Two of these carry a 20 kg drone on its skids, front and rear, and must spring back from a level touchdown at 1.5 m/s. Heights are from the ground, and sideways distances from the drone's centreline. Saddles for a 25 mm round section hold it at 74 mm either side, 446.5 mm up. The skids' axes are 318 mm out and 13 mm up. Clamps there grip the same 25 mm section, leaning inward by 14° and starting 14 mm from the skid's axis. Along the leg from that axis, M3 bolts cross at 23 and 35 mm, and a 3 mm peg enters from outside at 56 mm. Payloads hang between the legs. Expect wet grass and dust, and 400 pieces a year.

Touchdown brings ½ × 20 × 1.5² = 22.5 J, so each bow must store 11.3 J without staying bent. That calls for a springy tube of high yield strength, not a stiff one.

I take 7075-T6, 25 × 1 mm. Its section modulus is 435 mm³, and the skid is 244 mm outside the saddle, so a leg yields at 435 × 500 / 244 = 890 N. It has then moved about 14 mm, which stores 6 J, or 12 J for the bow, even if the stretch between the saddles doesn't flex. That is just enough while the rotors still carry the weight, so it needs a drop test. In 6061-T6 the same tube would store less than a third.

One tube makes both legs, with no joint at the most loaded place. It is straight across the belly and turns 76° at each side on a 125 mm radius. That stretches the outer wall by 12.5 / 125 = 10%, too much for the hard temper, so it is solution-treated and quenched, bent while still soft from that, and then aged to T6. Three 3.4 mm holes cross each leg for the bolts and the peg.

The model, in CadQuery:

```python
"""Gear bow. The origin is on the tube's axis at the drone's centreline, 446.5 mm above the ground; x runs sideways, z up."""

import math
import cadquery as cq

ARM_Z = 520  # plane of the six arms
M3_CLEAR = 3.4
HULL_BOTTOM = -55
BELLY_SEAL_T = 2
RIB_BOTTOM = HULL_BOTTOM - BELLY_SEAL_T
BELLY_TOP = ARM_Z + RIB_BOTTOM
BELLY_T = 1
BELLY_Z = BELLY_TOP - BELLY_T
BOW_D = 25
BOW_WALL = 1
SKID_D = 22
LEG_LEAN = 14
LEG_END = 14
BOW_BEND = 125
SKID_X = 318
SADDLE_H = 15.5
BOW_Z = BELLY_Z - SADDLE_H
TEE_BOLTS = [0, 23, 35]
TEE_WALL = 2
SKID_Z = SKID_D / 2 + TEE_WALL
BAND_FROM = 43
BAND_TO = 69
BAND_MIDDLE = (BAND_FROM + BAND_TO) / 2
LEG_HOLES = [*TEE_BOLTS[1:], BAND_MIDDLE]


def sin(angle):
    return math.sin(math.radians(angle))


def cos(angle):
    return math.cos(math.radians(angle))


def tan(angle):
    return math.tan(math.radians(angle))


LEG = cq.Plane(
    origin=(SKID_X, 0, SKID_Z - BOW_Z),
    xDir=(0, 1, 0),
    normal=(cos(LEG_LEAN), 0, sin(LEG_LEAN)),
)  # y up the leg, z outward
LEG_RUN = (BOW_Z - SKID_Z) / cos(LEG_LEAN)
BOW_CORNER = BOW_BEND * tan((90 - LEG_LEAN) / 2)
LEG_L = LEG_RUN - BOW_CORNER - LEG_END
BOW_FLAT = SKID_X - LEG_RUN * sin(LEG_LEAN) - BOW_CORNER


def bent_tube(diameter, wall, flat, radius, angle, end):
    """A tube along x with both ends bent by angle toward +z."""
    rise = math.copysign(radius, angle)
    mid_x, mid_z = flat + radius * sin(abs(angle) / 2), rise * (1 - cos(angle / 2))
    bend_x, bend_z = flat + radius * sin(abs(angle)), rise * (1 - cos(angle))
    end_x, end_z = bend_x + end * cos(angle), bend_z + end * sin(angle)
    path = (
        cq.Workplane("XZ")
        .moveTo(-end_x, end_z)
        .lineTo(-bend_x, bend_z)
        .threePointArc((-mid_x, mid_z), (-flat, 0))
        .lineTo(flat, 0)
        .threePointArc((mid_x, mid_z), (bend_x, bend_z))
        .lineTo(end_x, end_z)
    )
    start = cq.Plane(
        origin=(-end_x, 0, end_z),
        xDir=(0, 1, 0),
        normal=(cos(angle), 0, -sin(angle)),
    )
    return (
        cq.Workplane(start)
        .circle(diameter / 2)
        .circle(diameter / 2 - wall)
        .sweep(path)
    )


holes = (
    cq.Workplane(LEG)
    .pushPoints([(0, w) for w in LEG_HOLES])
    .circle(M3_CLEAR / 2)
    .extrude(BOW_D, both=True)
)
bow = (
    bent_tube(BOW_D, BOW_WALL, BOW_FLAT, BOW_BEND, LEG_LEAN - 90, LEG_L)
    .cut(holes)
    .cut(holes.mirror("YZ"))
)

result = bow
```
